In a spring-applied holding brake a lined disc is squeezed between a moving armature and a fixed plate. This is the fixed plate.

Sizes are from the brake's axis:
- The lining runs from 114 to 132 mm in diameter and presses with 2,250 N. The brake holds 110 N m through two faces.
- The disc's toothed neck, 92 mm across, turns inside the plate.
- Three M6 screws on a 72 mm radius, at 60, 180 and 300 degrees, clamp the plate against 10 mm sleeves.
- The motor housing round it has a 165 mm bore.
- A 4 mm lead passes 78 mm from the axis, near 90 degrees.
- The winding's leads begin 10.8 mm from the lining's face; the 4 mm screw heads lie in that space too.
- The brake's gap is only 0.2 mm, so flatness matters. 2,000 a year.

A flat ring does this, cut by laser from 6 mm S235 and ground on both faces to 5.6 mm, since a gap of 0.2 mm leaves no room for a warped plate.

The bore is 96 mm, 2 mm clear of the turning neck all round. The outside is 160 mm: 4.7 mm of metal beyond the 6.6 mm screw holes and 2.5 mm of air to the housing. One side is cut straight at 75 mm from the axis, which lets the lead past.

For stiffness I take a third of the ring as a straight beam fixed at two screws, with 750 N spread over 134 mm. The moment at a screw is 750 x 134 / 12 = 8,400 N mm. Across the hole the section is 25.4 x 5.6 mm, so about 63 MPa, far below yield. The same beam sags roughly 0.05 mm, which a thinner plate would soon double. With the screw heads it takes 9.6 of the 10.8 mm.

The model, in CadQuery:

```python
"""Counterplate."""

import cadquery as cq
from math import cos, radians, sin, sqrt


def polar(radius, angle):
    return radius * cos(radians(angle)), radius * sin(radians(angle))


CLEAR = {2.5: 2.9, 3: 3.4, 4: 4.5, 5: 5.5, 6: 6.6, 8: 9}
LEAD_FLAT = 75
COUNTERPLATE_T = 5.6
COUNTERPLATE_D, COUNTERPLATE_BORE = 160, 96
BRAKE_SCREW_R = 72
BRAKE_ANGLES = (60, 180, 300)
BRAKE_SCREWS = [polar(BRAKE_SCREW_R, a) for a in BRAKE_ANGLES]

half_flat = sqrt((COUNTERPLATE_D / 2) ** 2 - LEAD_FLAT**2)

result = (
    cq.Workplane("XY")
    .moveTo(-half_flat, LEAD_FLAT)
    .threePointArc((0, -COUNTERPLATE_D / 2), (half_flat, LEAD_FLAT))
    .close()
    .pushPoints([(0, 0)])
    .circle(COUNTERPLATE_BORE / 2)
    .pushPoints(BRAKE_SCREWS)
    .circle(CLEAR[6] / 2)
    .extrude(COUNTERPLATE_T)
)
```
